- Earthed guide beside a 48 V busbar blade: it steers a server's power clip sideways and must touch it before live copper does.
- Datum: the blade's middle plane, the blade's front edge, and the lower end of the wall that carries the rail.
- Wall: steel, 1.5 mm thick, painted but left bare under the rail, inner face 15.5 mm from the middle plane, 2,146 mm long.
- The clip needs 6.5 mm free beside the blade, whose face is 3 mm from the middle plane.
- Live copper starts 7 mm behind the front edge on the blade. Wide copper fills the space from 28 mm back; keep 3 mm from it.
- Screws: M3 x 6 from outside, 12 mm behind the front edge, 21 of them from 144 mm up at 96 mm pitch. The middle hole in the wall is round, the others are slots 5 mm high.
- Must conduct to the wall; warms by up to 40 K.
- 500 a year.

A long part with one section throughout calls for an extrusion: aluminium 6063-T6, sawn to 2,146 mm, drilled and tapped. It is plated with black nickel, which conducts, so the rail earths itself through the wall.

The clip leaves 6 mm between its own room and the wall; the rail takes 5.8. That also holds the M3 x 6 screws, which reach 4.5 mm in and never come through.

It starts level with the blade's front edge, 7 mm ahead of live copper, so the clip meets earth first. The front is bevelled by 3 mm over 4 mm to lead the clip in. At 24 mm deep it ends 4 mm short of the wide copper.

Aluminium grows more than steel: over 960 mm from the middle screw and 40 K, about 0.4 mm. The slots give each screw 1 mm either way.

The part in CadQuery (millimetres):

```python
"""Right rail. x = 0 is the wall's inner face, with the blade toward -x; y = 0 is the blade's front edge; z = 0 lies 18 mm below the wall's lower end."""

import cadquery as cq

PITCH = 48
CAGE_W = 34
CAGE_FRONT = -19.5
BAR_FOOT = 18
BAR_TOP = 2164
RAIL_T, RAIL_D, RAIL_LEAD, RAIL_SCREW_Y = 5.8, 24, 3, -7.5
RAIL_SCREWS = [162 + 2 * PITCH * i for i in range(21)]
RAIL_SECTION = [(0, 0), (RAIL_T - RAIL_LEAD, 0), (RAIL_T, RAIL_LEAD + 1), (RAIL_T, RAIL_D), (0, RAIL_D)]


def mirrored(section):
    return [(-x, y) for x, y in reversed(section)]


RAIL_HOLES = [(RAIL_SCREW_Y - CAGE_FRONT, z) for z in RAIL_SCREWS]
d = 3

holes = cq.Workplane("YZ").pushPoints(RAIL_HOLES).circle(d / 2).extrude(CAGE_W, both=True)

result = (
    cq.Workplane("XY")
    .workplane(offset=BAR_FOOT)
    .polyline(mirrored(RAIL_SECTION))
    .close()
    .extrude(BAR_TOP - BAR_FOOT)
    .cut(holes)
)
```
